- Holds the single lens of a tiny camera square and central in its hood.
- Datum: centre of the lens's flat face; the optical axis points forward.
- Lens: glass, 1.5 mm diameter, with a cylindrical rim 0.35 mm long and a dome in front of it; it weighs 5 mg.
- Hood: four flat walls, 0.1 mm thick, with inner faces 2.1 mm apart both ways. They may be slotted, but nothing may stand out beyond their outer faces.
- The distance from lens to image sensor must not depend on how the glue sets.
- Focusing: the finished hood, with the lens in it, slides up to 0.08 mm each way along the axis and is then glued in place.
- Load: up to 18 mN on the hood when the insect rolls over.
- Dry use at 15 to 30 °C. Ten a year; no tooling.

If the depth of the lens depended on glue, every camera would differ. So the holder is a flat plate, and lens and plate are glued lying on one flat surface, which brings their rear faces level.

The plate is 0.3 mm phenolic laminate, cut by laser. It grips 0.3 of the 0.35 mm rim and stays clear of the dome. Its bore is 1.54 mm, which leaves a glue line of 0.02 mm all round and keeps the lens central.

The body is 2.1 mm square and fills the hood, with 0.28 mm of material at the thinnest place beside the bore. In the middle of each side a tab 0.8 mm wide stands out by 0.1 mm. The four tabs enter slots in the walls and end flush outside. The slots measure 0.34 mm along the axis, which leaves 0.02 mm for glue on each side of a tab. So the tabs fix the lens's place in the hood to within 0.02 mm either way, and focusing, done once this glue has set, takes out the rest. Glued in, the tabs also tie the walls together against a knock.

CAD program (build123d, mm):

```python
"""Lens holder."""

from build123d import *

SHEET, THICK_SHEET = 0.1, 0.3
PLAY, BOND = 0.1, 0.02  # room in slots; a glue line
OPTIC = 2.3
LENS_D = 1.5
HOOD_BORE, HOOD_TAB, HOLDER_TAB = OPTIC - 2 * SHEET, 1.3, 0.8
thickness = THICK_SHEET
bore = LENS_D + 2 * BOND
side = HOOD_BORE
notched = False
tabbed = True

with BuildPart() as plate:
    with BuildSketch():
        Rectangle(side, side)
        if bore:
            Circle(bore / 2, mode=Mode.SUBTRACT)
        with PolarLocations((OPTIC - SHEET) / 2, 4):
            if notched:
                Rectangle(SHEET, HOOD_TAB + PLAY, mode=Mode.SUBTRACT)
            if tabbed:
                Rectangle(SHEET, HOLDER_TAB)
    extrude(amount=thickness)

result = plate.part
```
